Once its catch lets go, the lever on a disk carrier must start to open by itself. A spring on its hinge pin does this. Distances are from the pin's axis; x is from the carrier's middle.

- Pin: 3 mm.
- Free length along the pin: x 3.8 to 9.3.
- One end presses forward on the lever's inner face, 8.1 mm ahead of the axis when closed, between 4 and 17 mm below it. It gets there through a slot in the bezel's front wall, x 7.7 to 9.3, which ends 11.5 mm below the axis.
- The other end bears up under the bezel's fixed roof, 5.2 mm above the axis and from 1.3 to 13.8 mm behind it.
- The lever swings 45°, and the spring should still press when it is fully open.
- The lever's own weight asks for about 8 N·mm there.
- Closing by hand should hardly feel heavier: 1 N at most at the lever's end, 79 mm from the pin.
- Quantity: 500,000 a year.

A torsion spring round the pin needs no room of its own beyond the coil. I bend it from 0.7 mm spring steel wire.

With the lever closed, the coil has a mean diameter of 5 mm: 4.3 mm inside, loose on the pin, and 5.7 outside. A little over five turns at 0.75 mm pitch take 4.6 mm of the 5.5 available.

The legs bend too, and count as (16.6 + 11) / (3π × 5) ≈ 0.59 turn, which makes n = 5.16 + 0.59 = 5.75. The spring's rate is E·d⁴ / (64·D·n) = 206,000 × 0.24 / (64 × 5 × 5.75) ≈ 27 N·mm per radian. The 45° swing therefore changes the torque by about 21 N·mm. With 8 N·mm left at the open end, the closed lever is pushed with 29 / 79 ≈ 0.4 N, and the wire sees about 860 MPa, which is moderate for such thin wire.

With the lever closed, one leg, 16.6 mm long, slants 19° to reach the lever's face; the other, 11 mm long, slants 12.5° up to the roof.

A spring wound to this closed shape would not push the closed lever at all. So I draw it free, as the wire maker winds it, with the lever's leg 62° further forward: 45° for the swing and 8 / 27 rad ≈ 17° for the torque left at the open end. The same wire then makes 4.99 turns instead of 5.16, so the free coil's mean diameter is 5 × 5.16 / 4.99 ≈ 5.2 mm; it tightens to 5 as the lever closes.

The model, in CadQuery:

```python
"""Lever spring, drawn free, as the wire maker winds it.

Z runs along the pin toward the carrier's middle, from 0 at the brief's x 8.67.
-Y points along the lever's leg, 81 degrees forward of straight down.
"""

from math import cos, radians, sin
import cadquery as cq

WIRE = 0.7
CLOSED_R = 2.5  # the coil with the lever closed
CLOSED_PITCH = 0.75
COIL_TURNS = 5
LEG_ANGLES = (19, 12.5)
LEG_LENGTHS = (16.6, 11)
UNWIND = 62  # from the closed lever to the free spring; 0 draws it as fitted
CLOSED_WRAP = 360 * COIL_TURNS + 90 - sum(LEG_ANGLES)
WRAP = CLOSED_WRAP - UNWIND
COIL_R = CLOSED_R * CLOSED_WRAP / WRAP  # the same wire in fewer turns
COIL_PITCH = CLOSED_PITCH * CLOSED_WRAP / WRAP


def turned(point, angle, about=(0, 0)):
    c, s = cos(radians(angle)), sin(radians(angle))
    return about[0] + point[0] * c - point[1] * s, about[1] + point[0] * s + point[1] * c


def lever_spring_path():
    """From the leg on the lever, round the coil about z, to the leg under the bezel's roof."""
    coil = cq.Wire.makeHelix(COIL_PITCH, COIL_PITCH * WRAP / 360, COIL_R).Edges()[0]
    start, end = coil.startPoint(), coil.endPoint()
    return cq.Wire.assembleEdges([
        cq.Edge.makeLine(start - cq.Vector(0, LEG_LENGTHS[0], 0), start),
        coil,
        cq.Edge.makeLine(end, end + cq.Vector(*turned((0, LEG_LENGTHS[1]), WRAP), 0)),
    ])


path = lever_spring_path()
result = (
    cq.Workplane("ZX", origin=(COIL_R, -LEG_LENGTHS[0], 0))
    .circle(WIRE / 2)
    .sweep(path, isFrenet=True, transition="transformed")
)
```
